- Side frame of a pool cleaner: carries two wheels, their gear train, two brush drives and a latch.
- Datum, mm: x from the cleaner's mid-plane, y from mid-length, z from the floor.
- Wheels at y ±142, z 47.5: 13.3 bore at x 136 to 142; a cap clamped at x 188 by a 4.8 screw carries the outer end.
- Brush journals, 11 diameter, at (±150.3, 27.1).
- Slack belts round the wheels' 26 pulleys must stay open while the wheels go on.
- Four gears, 10.3 bore, x 149 to 157, at (±97.8, 78.5), (−48.9, 113.3), (0, 148.1); a 15 sleeve passes at (48.9, 113.3).
- Latch journal, 10 diameter, at (0, 70); its arm, 9 wide, must stop 22° below level at both ends of its swing.
- Shell's skirt, outside the frame from z 20 up: inner face at x 184.6 at y −20, x 186.5 at y 35.
- Body bosses, 8.2 diameter: (±78, 122) ending at x 140.7; (±109, 84) at x 131.2.
- Load: 100 N up on a tyre at x 175.
- Chlorinated water, sun; 100,000 a year.

Many axes must keep their distances, so all of them come from one ASA injection moulding with 2.5 mm walls. Plain ABS turns brittle in the sun, which reaches the pods below the shell. ASA withstands it, is about as strong and shrinks alike.

The wheel load sets the form. Round each wheel the frame sinks into a pod whose floor starts at x = 130, which brings the axle's root in to x = 135.6. The 100 N then acts on a 39.4 mm lever. A hollow stub, 13 mm outside and 7.5 inside, has a section modulus of 192 mm³, so it sees 21 MPa. Its root has a 1.5 mm fillet, and the floor round it is 3.5 mm thick with ribs.

Above the pods a ribbed plate at x = 140 is left open for the gears, which run on moulded 10 mm studs. Three stepped fins in each pod hold the belt loop open.

The body's bosses sit in 0.7 mm recesses under 3.5 mm pads, so they locate the frame before it is screwed. The lower two are close to the wheels, where the load enters.

CAD program (CadQuery, mm):

```python
"""Right frame, moulded in ASA. The program's x, y and z run along the brief's y, z and x, from the same origin."""

from math import acos, atan2, cos, degrees, dist, hypot, pi, radians, sin, tan
import cadquery as cq

WALL = 2.5
DRAFT = 1
PLAY, CLOSE_PLAY = 0.3, 0.2  # wet plastic bearings, on the diameter; the second where they set a mesh
TYRE_D = 95
WHEEL_Y, WHEEL_Z = 142, TYRE_D / 2
STUB_D, STUB_ROOT_X, STUB_TIP_X = 13, 135.6, 188
STUB_ROOT_D, STUB_FILLET = 17.6, 1.5
SIDE_MODULE, SPOKED_TEETH, WHEEL_TEETH = 1.5, 40, 32
GEAR_X, GEAR_W, GEAR_RISE = 149, 8, 35
STUD_D, STUD_TOP_X = 10, GEAR_X + GEAR_W + PLAY
BELT_PITCH = 3
BELT_W = 6
BELT_X = 141.1
BELT_BACK = 0.85
WHEEL_PULLEY_TEETH = 28
BELT_SPAN, BELT_ANGLE = 22.05, -68
PULLEY_X = 136.4
BELT_GUIDE_ANGLES = (0, 90, 171)
SOCKET_D = 11
POD_X, ARM_X, PLATE_X, FRAME_OPEN_X, FRAME_RIM_X = 130, 130.5, 140, 146, 158
POD_R, BULGE_R = 33, 15.5
POD_FLOOR, POD_FLOOR_D = 3.5, 62  # the floor is thicker where it carries the stub axle
POD_RIBS = [((-30, 12), (0, 0)), ((0, 0), (30, 0)), ((0, 0), (0, 30)), ((-20, -4), (-20, 26)), ((19, -4), (19, 23))]  # from the axle
RAIL_Z, RAIL_Y, RAIL_END_X = 19, 76, 188
RAIL_STEPS, RAIL_TREAD, RAIL_RISE = 3, 4.3, 1.7
RAIL_EDGE = [(176.5, -92), (183.2, -20), (185.2, 35), (184.1, 92)]
RAIL_SLOT_PITCH, RAIL_SLOT_Y, RAIL_SLOT_X, RAIL_SLOT_W, RAIL_SLOT_TOP = 26, 7, 172, 8, 31
HOLLOW = [(0, 19, 159.5, 55, 140.5), (28, 19, 159.5, 55, 140.5), (50, 19, 159.5, 54.5, 140.5), (64, 19, 159.5, 52, 140.5), (76, 19, 158.5, 47, 140.5),
          (88, 21.5, 155.5, 42, 140), (100, 23.5, 151, 40, 137.5), (110, 25, 146, 40, 134), (119, 26, 140, 40, 131)]
HOLLOW_TOP, HOLLOW_FOOT_R, HOLLOW_BROW_R = 68, 5, 4
ARM = [(136, 28, 0), (119, 30, 0), (98, 55, 40), (56, 62, 9), (56, 97, 9), (112, 97, 14), (136, 76, 0)]
SHUT_DRAFT = 4  # of faces along which a mould's halves shut on each other
FRAME_SCREWS = [(x, (end * y, z)) for x, y, z in ((PLATE_X, 78, 122), (ARM_X, 109, 84)) for end in (-1, 1)]
FRAME_BOSS_D = 8.2
FRAME_SEAT_DEPTH = 0.7
FRAME_PAD_D = 14
FRAME_PAD_T = 3.5
LEVER_Z = 70
LEVER_DROP = 22
LEVER_ARM_W = 9
LEVER_JOURNAL_X = 149
RING_D = 10
HUB_D = 15


def polar(r, angle, about=(0, 0)):
    return about[0] + r * cos(radians(angle)), about[1] + r * sin(radians(angle))


def bearing(a, b):
    return degrees(atan2(b[1] - a[1], b[0] - a[0]))


def both_sides(half):
    """A right half (x, y) and its mirror image, as one run of points."""
    return [*half, *((-x, *rest) for x, *rest in reversed(half) if x)]


def outline(points, radius=0, depth=0):
    """A polygon; a third number rounds that corner, radius rounds the others; depth sinks it.

    Like the other sections, it is a function that gives the wire with its sides drawn in by an inset."""
    area = sum(a[0] * b[1] - b[0] * a[1] for a, b in zip(points, [*points[1:], points[0]]))
    points = points if area > 0 else points[::-1]

    def wire(inset=0):
        inset += depth
        corners = []
        for a, b, c in zip([points[-1], *points], points, [*points[1:], points[0]]):
            turn = (bearing(b, c) - bearing(a, b) + 180) % 360 - 180
            corner = polar(inset / cos(radians(turn / 2)), bearing(a, b) + turn / 2 + 90, b)
            r = b[2] if len(b) > 2 else radius
            if r:
                r -= inset if turn > 0 else -inset
            corners.append((corner, r))
        face = cq.Face.makeFromWires(cq.Wire.makePolygon([corner for corner, _ in corners], close=True))
        for corner, r in corners:
            if r:
                nearest = min(face.Vertices(), key=lambda v: dist(v.toTuple()[:2], corner))
                face = face.fillet2D(r, [nearest])
        return face.outerWire()

    return wire


def oblong(w, h, radius=0, at=(0, 0)):
    return outline([(at[0] + i * w / 2, at[1] + j * h / 2) for i, j in ((-1, -1), (1, -1), (1, 1), (-1, 1))], radius)


def slot(a, b, width):
    along = bearing(a, b)

    def wire(inset=0):
        r = width / 2 - inset
        return (
            cq.Workplane("XY")
            .moveTo(*polar(r, along - 90, a))
            .lineTo(*polar(r, along - 90, b))
            .threePointArc(polar(r, along, b), polar(r, along + 90, b))
            .lineTo(*polar(r, along + 90, a))
            .threePointArc(polar(r, along + 180, a), polar(r, along - 90, a))
            .close()
            .val()
        )

    return wire


def prism(section, z0, z1, draft=DRAFT):
    """The section at z0, drawn to z1 and narrowing on the way."""
    inset = abs(z1 - z0) * tan(radians(draft))
    return cq.Solid.makeLoft([section(0).moved(cq.Location((0, 0, z0))), section(inset).moved(cq.Location((0, 0, z1)))], True)


def rod(d, z0, z1, at=(0, 0), draft=DRAFT):
    """A round of diameter d at z0 that narrows toward z1."""
    height = abs(z1 - z0)
    base, way = cq.Vector(at[0], at[1], z0), cq.Vector(0, 0, 1 if z1 > z0 else -1)
    if draft:
        return cq.Solid.makeCone(d / 2, d / 2 - height * tan(radians(draft)), height, base, way)
    return cq.Solid.makeCylinder(d / 2, height, base, way)


def core_pin(d, root, tip, at=(0, 0)):
    """A hole of diameter d at its tip, which widens by the least draft toward its root."""
    return rod(d, tip, root, at, -0.55)


def turned(profile, at=(0, 0)):
    """A profile of (radius, z) revolved about z."""
    return cq.Workplane("XZ").polyline(profile).close().revolve(360, (0, 0), (0, 1)).translate((at[0], at[1], 0)).val()


def spigot(d, root, tip, at=(0, 0), lead=0.6):
    """A round of diameter d at its root, with the least draft and a lead-in at its tip."""
    back = lead if tip < root else -lead
    r = d / 2 - abs(tip + back - root) * tan(radians(0.55))
    return turned([(0, root), (d / 2, root), (r, tip + back), (r - lead, tip), (0, tip)], at)


def apex(a, b, reach):
    """The point at reach from both a and b, to the left of the line from a to b."""
    return polar(reach, bearing(a, b) + degrees(acos(dist(a, b) / 2 / reach)), a)


WHEEL = (WHEEL_Y, WHEEL_Z)
ROLLER = polar(BELT_SPAN, BELT_ANGLE, WHEEL)
SPOKED_SPAN = SIDE_MODULE * SPOKED_TEETH
END_GEAR = polar(SIDE_MODULE * (SPOKED_TEETH + WHEEL_TEETH) / 2, 180 - GEAR_RISE, WHEEL)
OUTPUT = apex((0, END_GEAR[1]), END_GEAR, SPOKED_SPAN)
TOP_GEAR = (0, 2 * OUTPUT[1] - END_GEAR[1])
IDLER_STUDS = [(-END_GEAR[0], END_GEAR[1]), (-OUTPUT[0], OUTPUT[1]), TOP_GEAR, END_GEAR]
WHEEL_PULLEY_R = WHEEL_PULLEY_TEETH * BELT_PITCH / 2 / pi


def lobed(lobes, blend_r, depth=0):
    """The outline round circles (centre, radius), given anticlockwise, with blends between them; depth sinks it."""

    def wire(inset=0):
        sunk = depth + inset
        joints = []
        for (a, ra), (b, rb) in zip(lobes, [*lobes[1:], lobes[0]]):
            span, to_a, to_b = dist(a, b), ra + blend_r, rb + blend_r
            hub = polar(to_a, bearing(a, b) - degrees(acos((span ** 2 + to_a ** 2 - to_b ** 2) / (2 * span * to_a))), a)
            joints.append((bearing(a, hub), polar(ra - sunk, bearing(a, hub), a), polar(rb - sunk, bearing(b, hub), b), bearing(b, hub)))
        path = cq.Workplane("XY").moveTo(*joints[-1][2])
        for (centre, r), (*_, start), (end, leave, onward, _) in zip(lobes, [joints[-1], *joints], joints):
            middle = polar(r - sunk, start + (end - start) % 360 / 2, centre)
            path = path.threePointArc(middle, leave).tangentArcPoint(onward, relative=False)
        return path.close().val()

    return wire


def rounded_prism(section, z0, z1, radius):
    """A prism whose lowest edges are rounded."""
    return cq.Workplane(obj=prism(section, z0, z1)).edges("<Z").fillet(radius).val()


def hollow_wall(depth):
    """The frame's lower half as a solid: its wall curves up from the rail and in to the plate, and runs out into each pod."""
    rows, sections = [*((-y, *rest) for y, *rest in HOLLOW[:0:-1]), *HOLLOW], []
    for before, (y, foot, wall, ceiling, face), after in zip([rows[0], *rows], rows, [*rows[1:], rows[-1]]):
        aside, above = (depth * hypot(1, (after[k] - before[k]) / (after[0] - before[0])) for k in (2, 3))
        reach = wall - face
        cove, brow = min(0.6 * reach, 0.5 * (ceiling - foot)), min(HOLLOW_BROW_R, 0.35 * reach)
        corners = [(foot + depth, RAIL_END_X + 4), (foot + depth, wall + aside, HOLLOW_FOOT_R - depth), (ceiling + above, wall + aside, cove + depth),
                   (ceiling + above + reach / 8, face + depth, brow - depth), (HOLLOW_TOP, face + depth), (HOLLOW_TOP, RAIL_END_X + 4)]
        plane = cq.Plane(origin=(y, 0, 0), xDir=(0, 1, 0), normal=(1, 0, 0))
        sections.append(outline(corners)().moved(cq.Location(plane)))
    return cq.Solid.makeLoft(sections)


def underside(depth):
    """All that lies over the rail's underside, which steps up toward each wheel."""
    steps = [(RAIL_Y + RAIL_TREAD * (k // 2), RAIL_Z + RAIL_RISE * ((k + 1) // 2)) for k in range(2 * RAIL_STEPS + 1)]
    line = [(RAIL_Y - 4, RAIL_Z), steps[-2], steps[-1]] if depth else steps
    half = [(y, z + depth) for y, z in (*line, (WHEEL_Y - 20, RAIL_Z + 8))]
    return prism(outline(both_sides([*half, (half[-1][0], HOLLOW_TOP + 4)])), RAIL_END_X + 2, POD_X, 0.6)


def rail_room():
    """Only the rail and its wall stand out past the pods' rims: between the wheels, and as far as the shell's skirt."""
    room = prism(oblong(2 * (RAIL_Y + RAIL_STEPS * RAIL_TREAD), 80, 0, (0, RAIL_Z)), FRAME_RIM_X, RAIL_END_X, SHUT_DRAFT)
    skirt = (
        cq.Workplane("ZX")
        .spline(RAIL_EDGE)
        .lineTo(150, RAIL_EDGE[-1][1])
        .lineTo(150, RAIL_EDGE[0][1])
        .close()
        .extrude(80, both=True)
    )
    return room.intersect(skirt.val())


def frame_body(depth, past=0):
    """The side frame as a solid, depth under its inner skin."""
    rim = FRAME_RIM_X + past
    body = hollow_wall(depth).intersect(underside(depth))
    for end in (1, -1):
        pod = lobed([((end * WHEEL_Y, WHEEL_Z), POD_R), ((end * ROLLER[0], ROLLER[1]), BULGE_R)], 30, depth)
        body = body.fuse(rounded_prism(pod, rim, POD_X + depth, 4.5 - depth)).clean()
        arm = outline([(end * y, z, r) for y, z, r in ARM], 0, depth)
        body = body.fuse(rounded_prism(arm, rim, ARM_X + depth, 6 - depth)).clean()
    plate = outline(both_sides([(0, 62), (124, 62), (124, 84), (92, 134), (22, 166)])[1:], 6, depth)
    return body.fuse(prism(plate, rim, PLATE_X + depth)).clean()


def frame_opening():
    """Above the pods the frame is a ribbed plate, open for the gears."""
    return prism(oblong(266, 130, 3, (0, 127)), FRAME_OPEN_X, RAIL_END_X + 6, -SHUT_DRAFT)


def rail_slots():
    """Five slots across the rail, which run up into the wall and end round."""
    cutter = prism(oblong(RAIL_SLOT_W, 2 * (RAIL_SLOT_TOP - RAIL_Z), 3, (RAIL_SLOT_Y, RAIL_Z)), RAIL_SLOT_X, PLATE_X + 14, -SHUT_DRAFT)
    return [cutter.moved(cq.Location((k * RAIL_SLOT_PITCH, 0, 0))) for k in range(-2, 3)]


def stud_cores():
    return [rod(11, POD_X - 1, GEAR_X - PLAY - WALL, at) for at in IDLER_STUDS]


def lever_stops():
    """Two ribs that stand end on to the lever's arm."""
    arm = polar(36, -LEVER_DROP, (0, LEVER_Z))
    ends = [polar(LEVER_ARM_W / 2 + aside, 90 - LEVER_DROP, arm) for aside in (1.55, 9.5)]
    return [prism(slot(*((way * y, z) for y, z in ends), 3.2), PLATE_X + 1, POD_X + 3) for way in (1, -1)]


def stub_axle(at):
    """A wheel's axle, filleted into its root."""
    return (
        cq.Workplane(obj=rod(STUB_ROOT_D, POD_X + WALL - 1, STUB_ROOT_X))
        .union(cq.Workplane(obj=spigot(STUB_D, STUB_ROOT_X, STUB_TIP_X)))
        .edges("%CIRCLE")
        .filter(lambda e: abs(e.radius() - STUB_D / 2) < 0.001)
        .fillet(STUB_FILLET)
        .translate((at[0], at[1], 0))
        .val()
    )


def belt_guide(axle, angle):
    """A stepped fin: the belt lies on its shelf, inside its post, until the wheel's pulley is pushed in."""
    shelf, post, floor = WHEEL_PULLEY_R, WHEEL_PULLEY_R + BELT_BACK + 0.4, POD_X + WALL - 1
    steps = [prism(oblong(20 - r, 2, 0, ((r + 20) / 2, 0)), floor, top, 0.55) for r, top in ((shelf, BELT_X - BELT_W / 2 - PLAY), (post, BELT_X + 2))]
    return steps[0].fuse(steps[1]).clean().moved(cq.Location((axle[0], axle[1], 0), (0, 0, 1), angle))


def end_angle(end, angle):
    return angle if end > 0 else 180 - angle


def make_right_frame():
    floor = POD_X + WALL
    beyond = prism(oblong(2 * WHEEL_Y, 2 * LEVER_Z, 0, (0, LEVER_Z)), FRAME_RIM_X, RAIL_END_X + 6, 0).cut(rail_room())
    frame = frame_body(0)
    for tools in ([frame_body(WALL, 1)], [frame_opening()], [beyond], rail_slots()):
        frame = frame.cut(*tools).clean()

    for end in (1, -1):
        axle, roller = (end * WHEEL_Y, WHEEL_Z), (end * ROLLER[0], ROLLER[1])
        frame = frame.fuse(rod(POD_FLOOR_D, floor - 0.5, POD_X + POD_FLOOR, axle), stub_axle(axle), rod(17, floor - 1, PULLEY_X - PLAY, roller)).clean()
        frame = frame.fuse(*(belt_guide(axle, end_angle(end, angle)) for angle in BELT_GUIDE_ANGLES)).clean()
        for a, b in POD_RIBS:
            rib = slot(*((end * (WHEEL_Y + u), WHEEL_Z + v) for u, v in (a, b)), 1.8)
            frame = frame.fuse(prism(rib, floor - 0.6, STUB_ROOT_X - 0.6)).clean()
        frame = frame.cut(
            rod(7.6, POD_X - 1, STUB_TIP_X - 21, axle, 0.5),
            core_pin(3.65, STUB_TIP_X + 1, STUB_TIP_X - 18, axle),
            core_pin(SOCKET_D + CLOSE_PLAY - 0.1, POD_X, PULLEY_X, roller),
        ).clean()
        frame = frame.cut(
            prism(oblong(2.6, 3, 0, (axle[0], WHEEL_Z - 6.2)), STUB_TIP_X + 1, STUB_TIP_X - 7),
            *(prism(slot(polar(12, angle, axle), polar(16.5, angle, axle), 3), POD_X - 1, POD_X + POD_FLOOR + 1, 0) for angle in (45, 135)),
            rod(3.5, PLATE_X + 4, PLATE_X - 1, (end * 42, 61), -SHUT_DRAFT),
        ).clean()

    for at in IDLER_STUDS:
        frame = frame.fuse(rod(16, (POD_X if abs(at[0]) > 60 else PLATE_X) + 1, GEAR_X - PLAY, at), spigot(STUD_D, GEAR_X - PLAY, STUD_TOP_X, at)).clean()
    frame = frame.fuse(rod(HUB_D + 6, PLATE_X + 1, GEAR_X - 2 * PLAY, OUTPUT), rod(16, PLATE_X + 1, LEVER_JOURNAL_X, (0, LEVER_Z))).clean()
    for a, b in ((OUTPUT, TOP_GEAR), (TOP_GEAR, IDLER_STUDS[1]), (OUTPUT, IDLER_STUDS[1]), (TOP_GEAR, (0, LEVER_Z))):
        frame = frame.fuse(prism(slot(a, b, 1.8), PLATE_X + 1, PLATE_X + 5.5)).clean()
    frame = frame.fuse(*lever_stops()).clean()
    frame = frame.fuse(*(rod(FRAME_PAD_D, x + WALL - 0.5, x + FRAME_PAD_T, at) for x, at in FRAME_SCREWS)).clean()

    frame = frame.cut(*stud_cores(), *(core_pin(2.7, STUD_TOP_X + 1, GEAR_X - PLAY - WALL, at) for at in IDLER_STUDS)).clean()
    frame = frame.cut(
        rod(HUB_D + PLAY + 0.2, GEAR_X, PLATE_X - 1, OUTPUT, 0.5),
        core_pin(RING_D + 0.15, PLATE_X - 1, LEVER_JOURNAL_X + 1, (0, LEVER_Z)),
    ).clean()
    for x, at in FRAME_SCREWS:
        frame = frame.cut(rod(FRAME_BOSS_D + PLAY, x - 1, x + FRAME_SEAT_DEPTH, at), rod(3.9, x, x + FRAME_PAD_T + 1, at, 0)).clean()
    return cq.Workplane(obj=frame)


result = make_right_frame()
```
